A hand crank's drive needs a mount in a rectangular opening between four slotted profiles, on each side of a gait trainer (twenty mounts a year). From the crank's axis, the opening runs from x = −135 to 200 and from y = −117.5 to 117.5 mm; the slots are 8.2 mm wide and 9 deep, and M4 screws can pass through the upper and lower profiles at x −65 and 130. The drive's carrier, 6 mm thick, lies on the mount's outer face with M5 x 12 screws at x ±108, y ±14, its 42 mm boss passes inward, and a 180 mm disc turns 9 to 15 mm inward of that face. A falling user may pull with 700 N, 103 mm inward of it.

The slots can hold a plate all round, so no brackets are needed. The plate is 351 × 253 mm, laser cut from 8 mm 6061-T6. It enters the uprights' slots by 8 mm and reaches the floors of the upper and lower ones, where M4 screws pull it tight.

Rolled 8 mm plate may be too thick for an 8.2 mm slot once anodised. So a 10 mm rim is skimmed by 0.4 mm.

A 200 mm window surrounds the crank's axis. The boss needs only 42, but a closed plate would leave a 1 mm gap behind the whole turning disc.

The 700 N pull tips the carrier with 72 N m. Across the 28 mm between its screw rows that is 2.6 kN, or 1.3 kN a screw. The plate is threaded right through, and the screws reach 6 mm into it, which holds that.

CAD program (build123d, mm):

```python
"""Arm plate. It sits in the slots of four profiles, and is screwed to the floors of the two rails' slots."""

import math
from build123d import *

X, Y, Z = Vector(1, 0, 0), Vector(0, 1, 0), Vector(0, 0, 1)
SIDES = (-1, 1)
PITCH = {3: 0.5, 4: 0.7, 5: 0.8, 6: 1, 8: 1.25, 10: 1.5}
THREAD_L = 12
DRILL_POINT = 140
PROFILE = 30
HALF = PROFILE / 2
SLOT_DEPTH = 9
BRACKET = 35
CAGE_W, CAGE_D, CAGE_H = 660, 800, 2000
FOOT_H = 50
LOW_RAIL_Z = 200
MID_RAIL_Z = 1100
REAR_RAIL_Z = 700
FLOOR_Z = LOW_RAIL_Z - PROFILE
INNER_X = CAGE_W / 2 - PROFILE
REAR_Y = CAGE_D - PROFILE
STEP_Z = 335
STEP_D = 180
UPRIGHT_X, UPRIGHT_TOP = -168, 1190
ARM_UPRIGHT_Y, ARM_LOW_Z, ARM_HIGH_Z = 365, 1420, 1685
PLATE_SCREW_YS = (100, 295)  # through the arm rails into the arm plate's edges
ARM_T, ARM_IN_SLOT = 8, 8
ARM_RIM, ARM_SKIM = 10, 0.4  # the rim is skimmed, so that rolled plate of any thickness enters the slots
CRANK_Y = 165
WINDOW_D = 200
CARRIER_HOLES = (216, 28)


def at(origin, z=Z, x=None):
    """A place, by its origin and the ways in which its z and x point."""
    z = Vector(z).normalized()
    return Location(Plane(Vector(origin), x_dir=x if x is not None else Y if abs(z.X) > 0.9 else X - z * z.X, z_dir=z))


def turned(*corners):
    """The half section of a round piece, from (diameter, z) corners."""
    return Face(Wire.make_polygon([(d / 2, 0, z) for d, z in corners]))


def drilled(d, depth, angle=DRILL_POINT):
    """A blind hole, with the drill's point."""
    point = d / 2 / math.tan(math.radians(angle / 2))
    add(Solid.revolve(turned((0, 0), (d, 0), (d, -depth), (0, -depth - point)), 360, Axis.Z), mode=Mode.SUBTRACT)


def tapped(d, depth):
    """A blind thread, drilled three pitches deeper."""
    Hole(d / 2, depth)
    drilled(round(d - PITCH[d], 1), depth + 3 * PITCH[d])


LENGTHS = {
    "Post": CAGE_H - FOOT_H,
    "Cross rail": 2 * INNER_X,
    "Front anchor rail": 2 * INNER_X,
    "Side rail": REAR_Y - PROFILE,
    "Side anchor rail": REAR_Y - PROFILE,
    "Bearer": CAGE_W,
    "Front upright": UPRIGHT_TOP - FLOOR_Z,
    "Rear upright": MID_RAIL_Z - REAR_RAIL_Z,
    "Knee rail": INNER_X - UPRIGHT_X - HALF,
    "Short rail": INNER_X + UPRIGHT_X - HALF,
    "Arm upright": ARM_HIGH_Z + BRACKET - MID_RAIL_Z,
    "Arm rail": ARM_UPRIGHT_Y - PROFILE,
    "Step side": STEP_D - PROFILE,
    "Step front": CAGE_W,
    "Step leg": STEP_Z - PROFILE - FOOT_H,
}
ARM_PLATE = (LENGTHS["Arm rail"] + 2 * ARM_IN_SLOT, ARM_HIGH_Z - PROFILE - ARM_LOW_Z + 2 * SLOT_DEPTH)
ARM_PLATE_AT = ((PROFILE + ARM_UPRIGHT_Y) / 2 - CRANK_Y, 0)
ARM_PLATE_THREADS = [((y - CRANK_Y, side * ARM_PLATE[1] / 2, ARM_T / 2), Y * side) for y in PLATE_SCREW_YS for side in SIDES]  # mouth and way out

with BuildPart() as plate:
    with BuildSketch():
        with Locations(ARM_PLATE_AT):
            Rectangle(*ARM_PLATE)
        Circle(WINDOW_D / 2, mode=Mode.SUBTRACT)
    extrude(amount=ARM_T)
    with BuildSketch():
        with Locations(ARM_PLATE_AT):
            Rectangle(*ARM_PLATE)
            Rectangle(*[size - 2 * ARM_RIM for size in ARM_PLATE], mode=Mode.SUBTRACT)
    extrude(amount=ARM_SKIM, mode=Mode.SUBTRACT)
    with GridLocations(*CARRIER_HOLES, 2, 2):
        Hole(5 / 2)
    with Locations(*[at(spot, out) for spot, out in ARM_PLATE_THREADS]):
        tapped(4, THREAD_L)

result = plate.part
```
